- Lower housing of a radio button worn in the palm. Datum: centre of its underside, which is glued to a 39 mm wide cloth strap running along y.
- Lid: 33 x 64 mm, corners R4, seated at z = 8.9; its rim, 30.2 x 61.2 mm, drops in by 1 mm. Two 2.2 mm tapping screws at x = 0, y = ±26.5 pass through lid posts ending at z = 7.1 and reach down to z = 1.8.
- Circuit board: 29 x 33 x 1 mm, centred at y = -7, underside at z = 3. Two 2.2 mm holes at (-11, -20) and (11, 6). Lid sleeves of 2.2 mm bore press on it there.
- A fist presses the board at (0, -7) with up to 50 N.
- Micro-USB socket on the board, facing +x at y = -15, z = 5.4; plug shell 6.9 x 1.8 mm.
- Cell: 24 x 11 x 4.5 mm, glued in at y = 18.
- 20,000 a year.

The fist's 50 N would bend a 1 mm board held only at two corners. A rib 19 mm long and 1 mm wide therefore stands right under the pressed point, and carries 50 / 19 = 2.6 MPa on average. The load goes through the floor into the hand.

The case is a moulded ABS tray with 1.3 mm walls, which leave the lid's rim 0.1 mm of play a side. Two stepped posts carry the board at z = 3; their 2 mm pegs pass through its holes and end 1 mm above it, inside the lid's sleeves. The board needs no screws.

Two 4.8 mm bosses meet the lid's posts at z = 7.1. The screws hold in them over 5.3 mm.

Inside, floor and wall roots are rounded by R0.8; the outer edge has R2.1, which keeps the wall even and is kind to the palm. The 9 x 3.6 mm USB window lies across the draw, so a slide forms it. The cell has a flat floor beside the board.

The model, in build123d:

```python
"""Sensor case."""

import math
from build123d import *

DRAFT = 1
FINE_DRAFT = 0.6
COVE = 0.8  # radius of the inside corners of mouldings, and at the roots of their ribs and bosses
BOSS_D = 5.8
PILOT = 2.35
SMALL_BOSS_D = 4.8
SMALL_PILOT = 1.75
SENSOR, SENSOR_WALL, SENSOR_CORNER = (33, 64, 10.2), 1.3, 4
SENSOR_BOSSES = [(0, -26.5), (0, 26.5)]
SENSOR_BOSS_Z = 7.1
SENSOR_BOARD, SENSOR_BOARD_AT, SENSOR_PEGS, PEG_D = (29, 33, 1), (0, -7, 3), [(-11, -13), (11, 13)], 2
SENSOR_USB = (8, 9, 3.6)


def lean(height, draft=DRAFT):
    return abs(height) * math.tan(math.radians(draft))


def cone(d0, d1, z0, z1):
    """A round pin along Z, d0 across at z0 and d1 at z1."""
    with BuildPart() as pin:
        with BuildSketch(Plane.XZ):
            Polygon((0, z0), (d0 / 2, z0), (d1 / 2, z1), (0, z1), align=None)
        revolve(axis=Axis.Z)
    return pin.part


def post(d, root, end):
    """A drafted post or core pin, d across at its free end."""
    return cone(d + 2 * lean(end - root, FINE_DRAFT), d, root, end)


def boss(root, end, d=BOSS_D, pilot=PILOT, depth=20):
    """A screw boss with its cored pilot hole and a lead-in."""
    way = math.copysign(1, end - root)
    depth = min(depth, abs(end - root) - 0.5)
    with BuildPart() as part:
        add(post(d, root, end))
        add(cone(pilot, pilot - 2 * lean(depth, FINE_DRAFT), end, end - way * depth), mode=Mode.SUBTRACT)
        add(cone(pilot + 0.7, pilot - 0.1, end, end - way * 0.4), mode=Mode.SUBTRACT)
    return part.part


def rib(length, width, root, end):
    """A drafted rib, of those sizes at its free edge."""
    grow = 2 * lean(end - root, FINE_DRAFT)
    with BuildPart() as part:
        with BuildSketch(Plane.XY.offset(root)):
            Rectangle(length + grow, width + grow)
        with BuildSketch(Plane.XY.offset(end)):
            Rectangle(length, width)
        loft(ruled=True)
    return part.part


def tray(size, corner, root, end, inset=0, edge=0):
    """A drafted block with round corners, of that size at root; edge rounds its far face."""
    with BuildPart() as part:
        with BuildSketch(Plane.XY.offset(root)):
            RectangleRounded(size[0] - 2 * inset, size[1] - 2 * inset, corner - inset)
        with BuildSketch(Plane.XY.offset(end)):
            inset += lean(end - root)
            RectangleRounded(size[0] - 2 * inset, size[1] - 2 * inset, corner - inset)
        loft(ruled=True)
        if edge:
            fillet(part.edges().group_by(Axis.Z)[-1 if end > root else 0], edge)
    return part.part


SENSOR_RIM = SENSOR[2] - SENSOR_WALL
SENSOR_POSTS = [(SENSOR_BOARD_AT[0] + x, SENSOR_BOARD_AT[1] + y) for x, y in SENSOR_PEGS]
SENSOR_BOARD_TOP = SENSOR_BOARD_AT[2] + SENSOR_BOARD[2]


def usb_cutter(out=2):
    y, width, height = SENSOR_USB
    with BuildPart() as cutter:
        with BuildSketch(Plane.YZ.offset(SENSOR[0] / 2 - SENSOR_WALL - 0.6)):
            with Locations((SENSOR_BOARD_AT[1] - y, SENSOR_BOARD_TOP + height / 2 - 0.4)):
                RectangleRounded(width, height, 1)
        extrude(amount=SENSOR_WALL + out)
    return cutter.part


with BuildPart() as case:
    add(tray(SENSOR, SENSOR_CORNER, SENSOR_RIM, 0, edge=COVE + SENSOR_WALL))
    add(tray(SENSOR, SENSOR_CORNER, SENSOR_RIM, SENSOR_WALL, SENSOR_WALL), mode=Mode.SUBTRACT)
    with Locations(SENSOR_POSTS):
        add([post(PEG_D + 1.6, 1, SENSOR_BOARD_AT[2]), post(PEG_D, 1, SENSOR_BOARD_TOP + 1)])
    with Locations(SENSOR_BOARD_AT[:2]):
        add(rib(SENSOR_BOARD[0] - 10, 1, 1, SENSOR_BOARD_AT[2]))
    with Locations(SENSOR_BOSSES):
        add(boss(SENSOR_WALL - 0.5, SENSOR_BOSS_Z, SMALL_BOSS_D, SMALL_PILOT))
    fillet(case.faces().filter_by(Plane.XY).sort_by_distance((0, 0, SENSOR_WALL))[0].edges(), COVE)
    add(usb_cutter(), mode=Mode.SUBTRACT)

result = case.part
```
